We need the longer side wall of a loudspeaker cabinet, 2,000 a year. Measure from its outer front corner, back along the wall and up from the cabinet's underside. The wall runs 296.5 mm back, leaning inwards 7.5°, to a rear wall at 97.5° inside. Top and bottom have 15 mm wide rebates with floors at heights 8 and 516. The front edge bows forward, 4° from square to this wall. The cabinet's upright outer corners are rounded to 8 mm; all sizes run from the corners as they would be if sharp.

An 18 mm baffle, square to the cabinet's axis, starts 40 mm back along that axis and enters the wall 4 mm there. A 15 mm horizontal brace, centred at height 309, enters 5 mm from the baffle to the rear. M5 countersunk grille screws pass 26 mm back at heights 33, 262 and 491. M8 countersunk rigging screws pass 82 mm back at 48 and 476, backed by steel faces of 30 × 40 mm. One may pull outwards with 800 N.

Plywood 15 mm thick fills the rebates in top and bottom, and the wall is cut 508 mm high to reach their floors. It is sawn with bevelled edges: 41.25° at the rear, half the turn to the next wall, and about 4° at the front to follow the bow.

The baffle's groove is cut square to the cabinet's axis, not to the leaning wall. It therefore deepens from 4 mm at the front to about 6.4 mm at the back, and still leaves more than half the thickness. It is 18.2 mm wide. The brace's groove is 15.2 mm wide and 5 mm deep, and the brace in it stiffens the wall between top and bottom.

The three grille holes are 5.5 mm and the two rigging holes 9 mm, all countersunk for flush heads. An 800 N pull on a steel face of about 1,100 mm² presses the wood with 0.7 MPa on average, so it needs no thickening there.

The part in CadQuery (millimetres):

```python
"""Long side."""

from math import cos, radians, tan

import cadquery as cq

HEIGHT, HALF, DEPTH, BOW = 524, 159.5, 294, 17
TAPER, WEDGE, WEDGE_Y = 7.5, 45, 197
PLY = 15
CORNER_R = 8
REBATE, GROOVE, PLAY = 7, 5, 0.2  # joints
BAFFLE_Y = 40
BAFFLE_T = 18
BRACE_Z = 309
GRILLE_SCREW_S, GRILLE_SCREW_PITCH = 26, 229
RIG_S, RIG_UP = 82, 33  # from the front, and from the inside corner
CLEAR = {5: 5.5, 8: 9}
HEAD = 2.24  # ISO 10642 head over thread
SLOPE, LIP = tan(radians(TAPER)), PLY - REBATE
INSIDE = HALF - PLY / cos(radians(TAPER))  # half the width between the sides, at the front
BAFFLE_HALF, BAFFLE_BACK = INSIDE - BAFFLE_Y * SLOPE + GROOVE - 1, BAFFLE_Y + BAFFLE_T

PLAN = [
    (HALF, 0),
    (HALF - DEPTH * SLOPE, DEPTH),
    (-HALF + WEDGE_Y * SLOPE + (DEPTH - WEDGE_Y) * tan(radians(WEDGE)), DEPTH),
    (-HALF + WEDGE_Y * SLOPE, WEDGE_Y),
    (-HALF, 0),
]
WIDTH = DEPTH / cos(radians(TAPER))
MITRE = (90 - TAPER) / 2

# the panel's frame in the cabinet: x to the rear, y up, z outward
LONG = cq.Location(cq.Plane(origin=(HALF, 0, 0), xDir=(-SLOPE, 1, 0), normal=(1, SLOPE, 0)))

RIG_SCREWS = [(RIG_S, PLY + RIG_UP), (RIG_S, HEIGHT - PLY - RIG_UP)]
GRILLE_SCREWS = [(GRILLE_SCREW_S, HEIGHT / 2 + k * GRILLE_SCREW_PITCH) for k in (-1, 0, 1)]

cabinet = (
    cq.Workplane("XY")
    .polyline(PLAN)
    .threePointArc((0, -BOW), PLAN[0])
    .close()
    .extrude(HEIGHT)
    .edges("|Z")
    .fillet(CORNER_R)
)

baffle = (
    cq.Workplane("XY")
    .box(2 * BAFFLE_HALF, BAFFLE_T + PLAY, HEIGHT, centered=(True, True, False))
    .translate((0, BAFFLE_Y + BAFFLE_T / 2, 0))
)

brace_groove = cq.Workplane("XY", origin=(BAFFLE_BACK, BRACE_Z, -PLY)).box(
    WIDTH - BAFFLE_BACK, PLY + PLAY, GROOVE, centered=(False, True, False)
)

# the wall with its mitre and its share of the rounded corners
panel = (
    cq.Workplane("XZ", origin=(0, LIP, 0))
    .polyline([(-PLY, 0), (-PLY, -PLY), (WIDTH - PLY * tan(radians(MITRE)), -PLY), (WIDTH, 0)])
    .close()
    .extrude(2 * LIP - HEIGHT)
    .intersect(cq.Workplane(obj=cabinet.val().moved(LONG.inverse)))
)

panel = (
    panel.cut(brace_groove)
    .copyWorkplane(cq.Workplane("XY"))
    .pushPoints(RIG_SCREWS)
    .cskHole(CLEAR[8], HEAD * 8, 90)
    .copyWorkplane(cq.Workplane("XY"))
    .pushPoints(GRILLE_SCREWS)
    .cskHole(CLEAR[5], HEAD * 5, 90)
    .cut(cq.Workplane(obj=baffle.val().moved(LONG.inverse)))  # groove for the baffle
)

result = panel
```
